Design the arm that carries one rotor of a folding quadcopter. Measured from its pivot, a 6.93 mm journal, the motor's axis is at 165 mm; the motor, 37.2 mm across, has four M3 threads on a 19 mm circle, and a leg socket 27 mm across sits under the arm on the same screws. The root turns between film-lined plates that reach 35 mm out; their gap is 7.2 mm with the clamp slack. A fixed 5 mm clamp bolt stands 15.5 mm from the pivot, on the open arm's centreline; it stops the arm there and lets it fold 116° clockwise, seen from above. A 3 mm locking pin swings in on a lever: its tip, tapered to 1 mm, meets the arm about 39 mm from the pivot, up to 3 mm aside, and the pin ends upright at 32 mm. Three 2.8 mm leads run along the arm, in some positions underneath, and end on top at the motor; a glued cover 11 mm wide, with 1 mm legs, holds them from 52 to 124 mm, and a rubber sleeve with a 0.5 mm wall lines their way through the arm. Thrust is 29 N; a landing puts 57 N upwards and 57 N sideways on a foot 115.5 mm below the arm. 10,000 a year, used outdoors.

Bending stiffness matters most, at low mass and cost, so I rout the arm from 6061-T6 plate. The shank is 20 x 7 mm: held 145 mm from the motor, it bends about 0.75 mm under 29 N, and a little more with its pockets. The plate is faced to thickness, because that sets the play between the plates.

The root is a disc of 12.95 mm radius round a reamed 7 mm bore, so the clamp bolt can travel round it. A short hook closes over the bolt and stops the arm when open. The pin's slot is 3.1 mm wide and opens into a 7 mm round funnel.

An 11 x 10 mm slot at 135 mm brings the leads up from below. Three pockets, 6 mm deep, lighten the underside, clear of the leg socket's seat. The one just inside the seat leaves about 38 mm³ of section modulus, and the landing bends it with 57 x (20 + 119) / 38 = 209 MPa, against 240 of yield. Hard anodising resists wear.

The part in FreeCAD (millimetres):

```python
"""Arm. Its cut edges are broken, so that they cut no finger and chafe no lead; drawn sharp."""

import math
import FreeCAD as App
import Part
from FreeCAD import Vector

ARM_T = 7
ARM_L = 165
ARM_W = 20
JOURNAL_D = 7
PAD_EDGE = [(-26, ARM_W / 2, 10), (2, 18.5, 2), (10, 18.5, 1), (13.5, 15, 2), (20, 13, 1), (21, 7.5, 2), (24, 4, 1)]
LOBE_W = 16
LOBE = [(11, -LOBE_W, 1), (30, -LOBE_W, 2), (40, -ARM_W / 2, 5)]
SHAFT_HOLE = 11
POCKET_DEPTH, POCKET_RIM = 6, 1.5  # lightening pockets in the arm's underside
SHANK_POCKET = (44, 8)  # it ends with the wire cover, whose legs land beside it where the leads run underneath
INNER_POCKET_R, OUTER_POCKET_R, OUTER_POCKET_W = 3.3, 2.3, 8  # in the motor pad, clear of the leg socket's seat
WIRE_SLOT_A, WIRE_SLOT, WIRE_SLOT_R = 135, (11, 10), 1.5
COVER_A = 52
COVER_L = 72
BOLT_A = 15.5
BOLT_D = 5
HOOK_W = BOLT_D + 0.1
LOCK_D = 3
NOTCH_A, NOTCH_TO = 31, 33  # the shut lock pin stays 1 mm off the notch's end
FUNNEL_A = 39.5
FUNNEL_W = 7
LOCK_W = LOCK_D + 0.1
MOTOR_PCD = 19
SOCKET_D = 27
M3_CLEAR = 3.2
LEAD_IN = 0.4


def polar(r, angle):
    return r * math.cos(math.radians(angle)), r * math.sin(math.radians(angle))


def line(*points):
    """Straight edges through points (u, v)."""
    return Part.makePolygon([Vector(u, v, 0) for u, v in points]).Edges


def arc(start, middle, end):
    return Part.Arc(Vector(*start, 0), Vector(*middle, 0), Vector(*end, 0)).toShape()


def prism(edges):
    """The arm's full thickness of a closed outline."""
    face = Part.Face(Part.Wire(edges))
    return face.translated(Vector(0, 0, -ARM_T / 2)).extrude(Vector(0, 0, ARM_T))


def round_corners(shape, corners):
    """Fillets the upright edges at corners (u, v, radius)."""
    for u, v, radius in corners:
        edges = [e for e in shape.Edges if all(math.hypot(p.X - u, p.Y - v) < 1e-4 for p in e.Vertexes)]
        shape = shape.makeFillet(radius, edges)
    return shape


def disc(x, r):
    face = Part.Face(Part.Wire(Part.makeCircle(r)))
    return face.rotated(Vector(0, 0, 0), Vector(0, 0, 1), 90).translated(Vector(x, 0, 0))


def hole(x, y, d):
    return Part.makeCylinder(d / 2, 2 * ARM_T, Vector(x, y, -ARM_T))


MOTOR_HOLES = [polar(MOTOR_PCD / 2, 45 + 90 * k) for k in range(4)]


def lock_notch(mouth_a, mouth_w):
    """Fits the lock pin where it stands shut, and widens the way it comes."""
    half = [(NOTCH_A, LOCK_W / 2), (NOTCH_TO, LOCK_W / 2), (mouth_a, mouth_w / 2)]
    other = [(a, -b) for a, b in half]
    notch = prism([
        arc(half[0], (NOTCH_A - LOCK_W / 2, 0), other[0]),
        *line(*other),
        arc(other[-1], (FUNNEL_A + FUNNEL_W / 2, 0), half[-1]),
        *line(*half[::-1]),
    ])
    return round_corners(notch, [(NOTCH_TO, -LOCK_W / 2, 2), (NOTCH_TO, LOCK_W / 2, 2)])


FLARE = math.asin(FUNNEL_W / 2 / math.hypot(FUNNEL_A - NOTCH_TO, LOCK_W / 2)) - math.atan2(LOCK_W / 2, FUNNEL_A - NOTCH_TO)  # the funnel's flanks run into its round end


def wire_slot():
    length, width = WIRE_SLOT
    slot = Part.makeBox(length, width, ARM_T, Vector(WIRE_SLOT_A - length / 2, -width / 2, -ARM_T / 2))
    return round_corners(slot, [(WIRE_SLOT_A + i * length / 2, j * width / 2, WIRE_SLOT_R) for i in (-1, 1) for j in (-1, 1)])


def pad_pocket(radius, start, end, reach=ARM_L):
    """What lies between the motor pad's rim and the leg socket's seat, from a to a, with round corners."""
    points = [(ARM_L + a, -b) for a, b, _ in PAD_EDGE] + [(ARM_L + a, b) for a, b, _ in PAD_EDGE[::-1]]
    face = Part.Face(Part.Wire(line(*points, points[0])))
    face = face.makeOffset2D(-POCKET_RIM - radius)
    face = face.common(Part.makePlane(end - start - 2 * radius, ARM_L, Vector(start + radius, -ARM_L / 2, 0)))
    face = face.common(disc(ARM_L, reach - radius))
    face = face.cut(disc(ARM_L, SOCKET_D / 2 + radius))
    return face.Faces[0].makeOffset2D(radius)


def arm_pockets():
    """In the outer half of the shank, and either side of the leg socket: where thrust bends the arm least."""
    length, width = SHANK_POCKET
    r = width / 2
    end = COVER_A + COVER_L
    start = end - length
    shank = Part.Face(Part.Wire([
        *line((start + r, -r), (end - r, -r)),
        arc((end - r, -r), (end, 0), (end - r, r)),
        *line((end - r, r), (start + r, r)),
        arc((start + r, r), (start, 0), (start + r, -r)),
    ]))
    return [shank, pad_pocket(INNER_POCKET_R, WIRE_SLOT_A + WIRE_SLOT[0] / 2 + POCKET_RIM, ARM_L),
            pad_pocket(OUTER_POCKET_R, ARM_L, ARM_L + SOCKET_D, SOCKET_D / 2 + OUTER_POCKET_W)]


inner, outer = BOLT_A - HOOK_W / 2, BOLT_A + HOOK_W / 2
pad = [(ARM_L + a, b, r) for a, b, r in PAD_EDGE]
corners = [(*polar(inner, -52), 2), *LOBE, *[(a, -b, r) for a, b, r in pad], *pad[::-1], (21, ARM_W / 2, 1), (*polar(outer, 20), 1)]
arm = prism([
    arc((inner, 0), polar(inner, (360 - 52) / 2), polar(inner, -52)),
    *line(*[corner[:2] for corner in corners]),
    arc(polar(outer, 20), polar(outer, 10), (outer, 0)),
    arc((outer, 0), (BOLT_A, -HOOK_W / 2), (inner, 0)),  # the hook's end stops on the draw bolt
])
arm = round_corners(arm, corners)

cuts = [
    lock_notch(FUNNEL_A - FUNNEL_W / 2 * math.sin(FLARE), FUNNEL_W * math.cos(FLARE)),
    wire_slot(),
    hole(0, 0, JOURNAL_D),
    Part.makeCone(JOURNAL_D / 2 + LEAD_IN, JOURNAL_D / 2, LEAD_IN, Vector(0, 0, -ARM_T / 2)),
    Part.makeCone(JOURNAL_D / 2, JOURNAL_D / 2 + LEAD_IN, LEAD_IN, Vector(0, 0, ARM_T / 2 - LEAD_IN)),
    hole(ARM_L, 0, SHAFT_HOLE),
]
cuts += [hole(ARM_L + a, b, M3_CLEAR) for a, b in MOTOR_HOLES]
for pocket in arm_pockets():
    cuts.append(pocket.translated(Vector(0, 0, -ARM_T / 2)).extrude(Vector(0, 0, POCKET_DEPTH)))
for tool in cuts:
    arm = arm.cut(tool)

result = arm.removeSplitter()
Part.show(result)
```
